Sixteen bars a year are needed to hold the outer suspension lugs of a rover's wheel stations, some lying level and some upright. Two lugs sit on one face, their centres 110 mm apart, each with a foot up to 30 mm long, an 8 mm wide key along the bar and an M6 screw that comes from the opposite face. A bracket with a 30.4 mm square socket grips the bar between the lugs, up to 17 mm from their centres, and needs M6 hammer nuts at different places. Each lug brings up to 0.5 kN. The ends take caps on a 6.8 mm plug, against mud and rain. Only an upright bar's lower end stays open: the steered wheel's yoke turns 3 mm below it, and a cap is 3 mm thick.

Nuts at different places, a key and a plugged end all point to slotted profile: 30 × 30 mm in 6063-T6, with 8.2 mm slots and a 6.8 mm core. It also fills the bracket's socket with 0.4 mm of play.

The bar is 140 mm long, the lugs' 110 mm plus 15 mm at each end, so that a 30 mm foot is supported over its full length. The overhang from the bracket is short: 0.5 kN × 17 mm = 8.5 Nm, or 5 MPa on a section modulus of 1.7 cm³. Stiffness and strength are no concern.

What matters is how the screws clamp. Their heads lie 9.5 mm deep in 11 mm counterbores and bear on the core. On the surface they would bend the 2 mm slot lips. Both holes enter from the same face, so the bar has no hand and serves level or upright.

The part in FreeCAD (millimetres):

```python
"""Carrier bar."""

import FreeCAD as App
import Part
from FreeCAD import Vector

BAR, BAR_CORNER = 30, 2
HALF = BAR / 2
SLOT, LIP, CAVITY, CAVITY_DEPTH, SLOT_DEPTH = 8.2, 2, 16.5, 5.6, 9.2
CORE_D, HOLLOW, HOLLOW_R, HOLLOW_AT = 6.8, 4.2, 0.8, 11.6
SINK_DEPTH = 9.5  # screw heads lie sunk on the core
CLEAR = {2: 2.4, 2.5: 2.9, 3: 3.4, 4: 4.5, 5: 5.5, 6: 6.6, 8: 9}
SINK = {3: 6, 4: 7.5, 5: 10, 6: 11, 8: 13.5}
POST_L = 80
RAIL_PITCH = POST_L + BAR
CARRIER_BAR_L = RAIL_PITCH + BAR
EAST = Vector(1, 0, 0)


def four(x, y):
    return [(a * x, b * y) for a in (-1, 1) for b in (-1, 1)]


def block(x0, x1, y0, y1, z0, z1, corner):
    """A box between two corners, its upright edges rounded."""
    box = Part.makeBox(x1 - x0, y1 - y0, z1 - z0, Vector(x0, y0, z0))
    upright = [e for e in box.Edges if e.BoundBox.ZLength > (z1 - z0) / 2]
    return box.makeFillet(corner, upright)


def counterbored(point, way, d, depth, head_d, head_depth):
    return [
        Part.makeCylinder(d / 2, depth, point, way),
        Part.makeCylinder(head_d / 2, head_depth, point, way),
    ]


def profile_corners():
    """One slot and one corner, four times round."""
    floor, shoulder, lip = HALF - SLOT_DEPTH, HALF - CAVITY_DEPTH, HALF - LIP
    flank = [(floor, CAVITY / 2 - shoulder + floor), (shoulder, CAVITY / 2), (lip, CAVITY / 2), (lip, SLOT / 2), (HALF, SLOT / 2)]
    quarter = [(x, -y) for x, y in reversed(flank)] + flank + [(HALF, HALF)]
    corners = []
    for _ in range(4):
        corners += quarter
        quarter = [(-y, x) for x, y in quarter]
    return corners


def profile(length, sunk=()):
    """A length of profile along z. sunk: (z, the face of the screw's head, screw size)."""
    points = [Vector(x, y, 0) for x, y in profile_corners()]
    body = Part.Face(Part.makePolygon(points + points[:1])).extrude(Vector(0, 0, length))
    corner_edges = [
        e for e in body.Edges
        if abs(abs(e.CenterOfMass.x) - HALF) < 1e-4 and abs(abs(e.CenterOfMass.y) - HALF) < 1e-4
    ]
    body = body.makeFillet(BAR_CORNER, corner_edges)

    cuts = [Part.makeCylinder(CORE_D / 2, length)]
    for x, y in four(HOLLOW_AT, HOLLOW_AT):
        cuts.append(block(x - HOLLOW / 2, x + HOLLOW / 2, y - HOLLOW / 2, y + HOLLOW / 2, 0, length, HOLLOW_R))
    for z, face, size in sunk:
        cuts += counterbored(face * HALF + Vector(0, 0, z), face * -1, CLEAR[size], BAR, SINK[size], SINK_DEPTH)
    for tool in cuts:
        body = body.cut(tool)
    return body.removeSplitter()


CARRIER_BAR_HOLES = [(z, EAST, 6) for z in (HALF, CARRIER_BAR_L - HALF)]

result = profile(CARRIER_BAR_L, sunk=CARRIER_BAR_HOLES)
Part.show(result)
```
